- Carries the sprung front wheel of a small tracked vehicle; 40 a year.
- Datum: the pivot axis and the wheel's middle plane.
- Pivot: a steel tube, 28 mm outside, that turns on a pin and passes through the arm. The two levers that work the spring are welded to the same tube, so it holds the arm up against the wheel's load.
- Wheel axis: 147 mm from the pivot, parallel to it. The stub axle has an 18 mm root spigot, drawn against the arm by an M10 bolt from the hull's side.
- Room across: from the wheel's hub, 70 mm inboard of the datum plane, to the hull's wall at 102 mm, or 96 mm around the pivot. The bolt's head and cap also need 12 mm of it.
- The wheel has a radius of 65 mm and the track runs round it; the arm must stay inside the track.
- Swing: 3.7 degrees down, 14.5 up.
- Load: 1,400 N upward in the wheel's middle plane, at a kerb.
- Mud, water and stones.

The wheel hangs to one side of its arm, so twist matters as much as bending. I place a 12 mm plate 74 to 86 mm inboard of the wheel's middle. The 1,400 N then twists it with 1,400 x 0.08 = 112 N m, about 60 MPa of shear in a 46 x 12 mm section. Bending beside the pivot tube adds some 44 MPa. S355 carries both with a good margin.

The outline is a plain slot shape, 46 mm wide. It leaves nearly 9 mm of steel round the pivot tube and 14 mm round the axle, and stays well inside the wheel's 65 mm radius.

The plate is laser-cut and tumbled. The 28.3 mm hole slips over the pivot tube for welding. The axle seat is laser-cut at 16 mm and bored to the drawn 18 mm only afterwards, with the work set up from the pivot tube, because the weld's heat would pull it out of line and a reamer would follow the pulled hole. The face round it on the wheel's side is skimmed square to the bore in the same set-up, because the bolt draws the axle's shoulder flat against it. The skim must leave the plate thicker there than the spigot's 11.5 mm, or the bolt no longer clamps the arm.

CAD program (CadQuery, mm):

```python
"""Bow arm. Z is the pivot's axis and X runs to the wheel's axis; z = 0 is a face of the plate, not the wheel's middle plane."""

from math import dist
import cadquery as cq

BELT_T = 12
TREAD_H = 10
GROUND = TREAD_H + BELT_T
BOW_R = 65
BOW_WHEEL = (288, GROUND + BOW_R)
STUB_SPIGOT = 18
PIVOT_D = 28
BOW_PIVOT = (148, 132)
BOW_ARM_T = 12
BOW_ARM_W = 46
BOW_ARM_L = dist(BOW_PIVOT, BOW_WHEEL)

arm = (
    cq.Workplane("XY")
    .center(BOW_ARM_L / 2, 0)
    .slot2D(BOW_ARM_L + BOW_ARM_W, BOW_ARM_W)
    .center(-BOW_ARM_L / 2, 0)
    .circle((PIVOT_D + 0.3) / 2)
    .moveTo(BOW_ARM_L, 0)
    .circle(STUB_SPIGOT / 2)
    .extrude(BOW_ARM_T)
)

result = arm
```
